On the rod of a flat air cylinder that works a pod door's latch sits a dog, which drives a link and sets both ends of the 40 mm stroke; 300 are needed a year, in clean air. Measured from the cylinder's face and rod axis in the unlatched position, the rod's M8 stud reaches from 6 to 20 mm and carries a lock nut 13 mm across flats, the link (4 mm thick, 10 mm wide with a round end, 2.3 to 6.3 mm behind the axis) has its 4 mm pin at 32.5 mm, and a fixed stop screw waits at 77.5 mm, 4 mm in front of the axis. The unlatched end must be adjustable against the cylinder's face, which reaches 27 mm above the axis, the force is up to 294 N, and the door leaves 10 mm in front of the axis and 14 mm behind it.

The dog joins four jobs in one block, so no separate clevis can work loose on the rod.

- **Rod end:** an M8 thread 11.5 mm deep. The rear face stands 10.5 mm from the cylinder, which leaves 4.5 mm of stud for the lock nut.
- **Link end:** a 4.4 mm slot holds the 4 mm link, and the pin is pressed into both cheeks. The link runs 4.3 mm behind the rod's axis, which bends the rod by 294 × 0.0043 = 1.3 N m.
- **Latched stop:** the front face lies at 77.5 − 40 = 37.5 mm. The cheek that meets the stop screw is 10.1 mm thick.
- **Unlatched stop:** an 8 mm lug holds an M5 stopper screw 13 mm above the axis. The corners of its nut and the rod's reach 4.6 + 7.5 = 12.1 mm, so both can be turned. This stop bends the rod more than the link does. The cylinder pulls against it, and the 10 mm rod takes 79 of the piston's 491 mm², so at 0.6 MPa the force is 0.6 × 412 = 247 N and the bending 247 × 0.013 = 3.2 N m. That is 121 MPa in the 6.47 mm core of the M8 stud, and the rod's 304 steel yields at 205 MPa or more.

Milled from aged 17-4PH, it takes the stop's blows on a hard face and needs no heat treatment.

The part in FreeCAD (millimetres):

```python
"""Latch dog.

x runs from its rear face, which stands 10.5 mm from the cylinder's face when unlatched.
y runs back from the door's front face, with the rod's axis at y = 19; z runs up from that axis.
"""

import FreeCAD as App
import Part
from FreeCAD import Vector

RIGHT = Vector(1, 0, 0)
LEFT = Vector(-1, 0, 0)
BACK = Vector(0, 1, 0)
BEARING_698 = (8, 19, 6)
PRESS = 0.02
FLAT_CYLINDER = (20, 54)
FLAT_ROD_THREAD = 8
DOOR_FLOOR = 9
KEY_BEARINGS_Y = (9.5, 18.5)
KEY_BLOCK_BACK = KEY_BEARINGS_Y[1] + BEARING_698[2]
CRANK_Y = KEY_BLOCK_BACK + 1
LINK_T = 4
LINK_PIN = 4
LINK_PLAY = 0.2
LINK_Y = CRANK_Y - LINK_PLAY - LINK_T
DOG_L, DOG_HALF, DOG_FRONT, DOG_BACK, DOG_LUG_T, DOG_TOP, DOG_STOPPER_Z = 27, 7, 11, 29, 8, 18, 13  # x from the rear face, y from the door's front face, z from the rod's axis
DOG_THREAD, DOG_HOLE, DOG_FORK_X, DOG_PIN_X = 11.5, 13.5, 16, 22
LATCH_Y = DOOR_FLOOR + FLAT_CYLINDER[0] / 2
TAP_DRILL = {5: 4.2, 6: 5, 8: 6.8}
DOG_STOPPER = 5


def along_y(corners, y0, y1):
    """Extrudes an outline through corners (x, z, radius)."""
    points = [Vector(x, y0, z) for x, z, radius in corners]
    solid = Part.Face(Part.makePolygon(points + points[:1])).extrude(Vector(0, y1 - y0, 0))
    for x, z, radius in corners:
        middle = Vector(x, (y0 + y1) / 2, z)
        edges = [e for e in solid.Edges if e.CenterOfMass.distanceToPoint(middle) < 0.001]
        solid = solid.makeFillet(radius, edges)
    return solid


def drill(d, depth, point, way):
    return Part.makeCylinder(d / 2, depth, Vector(*point), way)


dog = along_y([(0, -DOG_HALF, 0.5), (DOG_L, -DOG_HALF, 2), (DOG_L, DOG_HALF, 2), (DOG_LUG_T, DOG_HALF, 3.2), (DOG_LUG_T, DOG_TOP, 1), (0, DOG_TOP, 1)], DOG_FRONT, DOG_BACK)

fork_y = LINK_Y - LINK_PLAY
fork = Part.makeBox(DOG_L - DOG_FORK_X + 1, CRANK_Y - fork_y, 2 * DOG_HALF + 2, Vector(DOG_FORK_X, fork_y, -DOG_HALF - 1))
dog = dog.cut(fork)

dog = dog.cut(drill(FLAT_ROD_THREAD, DOG_THREAD, (0, LATCH_Y, 0), RIGHT))  # M8, on the piston rod
dog = dog.cut(drill(TAP_DRILL[FLAT_ROD_THREAD], DOG_HOLE, (0, LATCH_Y, 0), RIGHT))
dog = dog.cut(drill(LINK_PIN - PRESS, DOG_BACK, (DOG_PIN_X, 0, 0), BACK))
dog = dog.cut(drill(DOG_STOPPER, DOG_LUG_T, (DOG_LUG_T, LATCH_Y, DOG_STOPPER_Z), LEFT))

result = dog.removeSplitter()
Part.show(result)
```
